- Carries a rotor's speed controller under the arm of a drone, and gets rid of its heat.
- Datum: x along the arm from the aircraft's centre, z up from the arm's axis.
- Controller: potted block, 36 × 14 × 6 mm, its long edges rounded 1.5 mm, from x = 254 to 290, its underside at z = −28. It has no screw holes.
- A plastic pod above it is 15.8 mm wide where it meets this part. From x = 295.5 outward it reaches down to z = −28, its lower edges rounded 2 mm, and takes two 2.2 mm tapping screws from below at x = 300 and 315.
- Room: x = 252.8 to 321.2, up to z = −8.8, and 20 mm wide.
- The rotor blows down past it. Rain gets in and must get out.
- Current: 12 A in hover, 24 A at most.
- Make 480 a year, as light as possible.

The controller would overheat in a closed plastic pod, so the pod's floor and sides become the heat sink. A channel of 1 mm 5052 sheet, 18 mm wide, 20 mm high and 68 mm long, puts about 38 cm² of metal into the rotor's wash. The temperature it reaches is still to be tested.

The controller has no screw holes, so it is bonded to the floor with heat-conducting epoxy. The inside is 16 mm wide, which takes its 14 mm block and slides over the pod's 15.8 mm.

5052 folds without cracking; the bends are 2 mm inside. The sides are taller than the gap between them, so the second fold is made over a mandrel. Two 2.5 mm holes take the pod's screws, and a 3 mm hole just beyond the controller drains the floor. Anodising guards it against rain.

CAD program (CadQuery, mm):

```python
"""Controller cooler. The speed controller is bonded to its floor, and its sides stand in the rotor's wash."""

import cadquery as cq

WEEP_D = 3
POD_BOLTS_R = (300, 315)
POD_WIDTH = 18
POD_Z = (-29, -5.5)
POD_EDGE = 3
ESC_R = 271
COOLER_R, COOLER_TOP, COOLER_T = (253, 321), -9, 1  # the pod's metal floor and sides


def pod_block(inset=0):
    bottom = POD_Z[0] + inset
    return (
        cq.Workplane("XY", origin=(COOLER_R[0], 0, bottom))
        .box(
            COOLER_R[1] - COOLER_R[0],
            POD_WIDTH - 2 * inset,
            COOLER_TOP - bottom,
            centered=(False, True, False),
        )
        .edges("|X and <Z")
        .fillet(POD_EDGE - inset)
    )


POD_SCREWS = [(r, 0) for r in POD_BOLTS_R]
COOLER_WEEP = (ESC_R + 22, 0)

floor_holes = (
    cq.Workplane("XY", origin=(0, 0, POD_Z[0]))
    .pushPoints(POD_SCREWS)
    .circle(2.5 / 2)
    .pushPoints([COOLER_WEEP])
    .circle(WEEP_D / 2)
    .extrude(COOLER_T)
)

result = pod_block().cut(pod_block(COOLER_T)).cut(floor_holes)
```
